A combat robot's transport lock is a smooth plastic bar, set in a slot in the lid. It rattles and is hard to grip. A piece on the bar's right side should cure both.

- Datum: the slot's rear edge, at the lid's top face; x forward, z up.
- Gap between the bar's side and the slot's right edge: 11.5.
- The bar's side is 13 high. It covers z = -6 to 7 at its rear end, x = 1.6, and rises forward at 9°.
- A fixed block lies below z = -7. The lifting arm is ahead of x = 38.
- The pull to remove the lock is about 14 N, by two fingers.
- It must not scratch the lid's paint.
- Three a year.

Foam fills the gap without scratching. A 12 mm sheet is squeezed by 0.5 mm between bar and lid, which stops the rattle. It is cut to outline and glued to the bar; over roughly 300 mm² of contact, a 14 N pull is only 0.05 MPa on the glue.

The pad is 25.5 mm long and 25 mm high. It starts 0.5 mm ahead of the slot's end and stays 2 mm above the block. Its top stands 9 to 13 mm above the bar, which gives two fingers something to hold. Ripples at 3 mm pitch along that edge improve the grip, and the front corner is rounded to 7 mm.

The part in CadQuery (millimetres):

```python
"""Lock pad. Foam with a rippled top for the fingers; it fills the lid's slot beside the bar.

Origin: the pad's lower rear corner on the bar's side, 0.5 ahead of the brief's datum and 5 below it; x forward, y up, z to the right.
PAD_X and PAD_Z are places on the robot, where that datum lies at x = 70, z = 43.5.
"""

import cadquery as cq

PAD_X, PAD_Z, PAD_T, PAD_R, PAD_RIPPLE = (70.5, 96), (38.5, 63.5), 12, 7, (3, 0.7)

length, height = PAD_X[1] - PAD_X[0], PAD_Z[1] - PAD_Z[0]
pitch, rise = PAD_RIPPLE

pad = (
    cq.Workplane("XY")
    .box(length, height, PAD_T, centered=False)
    .edges("|Z and >X and >Y")
    .fillet(PAD_R)
    .edges("|Z and (<X or <Y)")
    .fillet(1)
)
for x in range(2, int(length - PAD_R) + 2, pitch):
    ripple = cq.Workplane("XY").center(x, height + rise - pitch * 0.6).circle(pitch * 0.6).extrude(PAD_T)
    pad = pad.union(ripple)

result = pad
```
